The battery box of a powered skate has a sheet-steel wiring well hanging below it, and this part protects the well when it grounds on a ridge. Measured from the floor under the middle of the box's front wall, y to the rear, in mm, the well's flat underside is at z 19, from y 30 to 184, and narrows from x ±122 at the front by 15 degrees a side; two casters sweep a radius of 32 round (±141, 100). Wear strips, 23 wide and 1.5 thick, are welded beneath it at x ±36. The box travels forward and back, and sweeps sideways whenever the skate turns on the spot; grounded with a person standing on it, it presses down with about 1.2 kN, and 400 are made yearly.

The wires lie just above a thin sheet, so a blow should bend something else first. The skid is a shallow tray of 2 mm DC01 that holds a 5 mm gap open below the well. It is laser-cut, given two bends and welded on.

Its underside is at z 12, and 10.5 with the wear strips, which take the rubbing.

Both sides rise at 30 degrees until they touch the well. They close the gap, carry the load up into the well's floor and ride over a ridge when the box sweeps sideways. The front and rear edges are square, so a ridge met straight on can still catch there. I accept that on level floors.

At 110 mm long and about 162 mm wide it stays inside the narrowing well and clear of the casters.

The model, in build123d:

```python
"""Skid. Origin in the middle of its underside."""

import math
from build123d import *

WELL_T = 2
WELL_LOW = 19
SKID_HALF = 72
SKID_LOW = 12
SKID_SLOPE = 30
SKID_L = 110


def sin(degrees):
    return math.sin(math.radians(degrees))


def cos(degrees):
    return math.cos(math.radians(degrees))


def tan(degrees):
    return math.tan(math.radians(degrees))


def grid(width, depth, x=0, y=0):
    return [(x + i * width / 2, y + j * depth / 2) for i, j in ((-1, -1), (1, -1), (1, 1), (-1, 1))]


def both_sides(half):
    """A symmetric outline from its right half."""
    return [*half, *((-x, y) for x, y in reversed(half))]


def outline(points, plane=Plane.XY):
    with BuildSketch(plane) as sketch:
        turn = sum(a[0] * b[1] - a[1] * b[0] for a, b in zip(points, [*points[1:], points[0]]))
        Polygon(*(points if turn > 0 else points[::-1]), align=None)
    return sketch.sketch


def setback(angle, t):
    """From the sharp corner of a sheet's drawn face to the start of its bend; the inner radius is one thickness."""
    return (2 * t if angle > 0 else t) * tan(abs(angle) / 2)


def wall(plane, points, t):
    extrude(outline(points, plane), t, dir=plane.z_dir)


def bend(plane, a, b, angle, t):
    """Bends a wall along its sharp corner a-b, the wall lying to the right; a positive angle folds toward its thickness.
    Returns the plane of the next wall: origin in the middle of a-b, x along it, y away from the bend."""
    a, b = plane.from_local_coords(a), plane.from_local_coords(b)
    corner = Plane((a + b) / 2, (b - a).normalized(), plane.z_dir)
    start = corner.from_local_coords((0, -setback(angle, t)))
    section = outline(grid((b - a).length, t, 0, t / 2), Plane(start, corner.x_dir, -corner.y_dir))
    revolve(section, Axis(start + corner.z_dir * (2 * t if angle > 0 else -t), corner.x_dir * math.copysign(1, angle)), abs(angle))
    return Plane(corner.origin, corner.x_dir, corner.z_dir * cos(angle) - corner.y_dir * sin(angle))


t, back = WELL_T, setback(SKID_SLOPE, WELL_T)
wing = (WELL_LOW - SKID_LOW - t * cos(SKID_SLOPE)) / sin(SKID_SLOPE)
with BuildPart() as part:
    wall(Plane.XY, grid(2 * (SKID_HALF - back), SKID_L), t)
    for s in (1, -1):
        plane = bend(Plane.XY, (s * SKID_HALF, s * SKID_L / 2), (s * SKID_HALF, -s * SKID_L / 2), SKID_SLOPE, t)
        wall(plane, both_sides([(SKID_L / 2, back), (SKID_L / 2, wing)]), t)

result = part.part
```
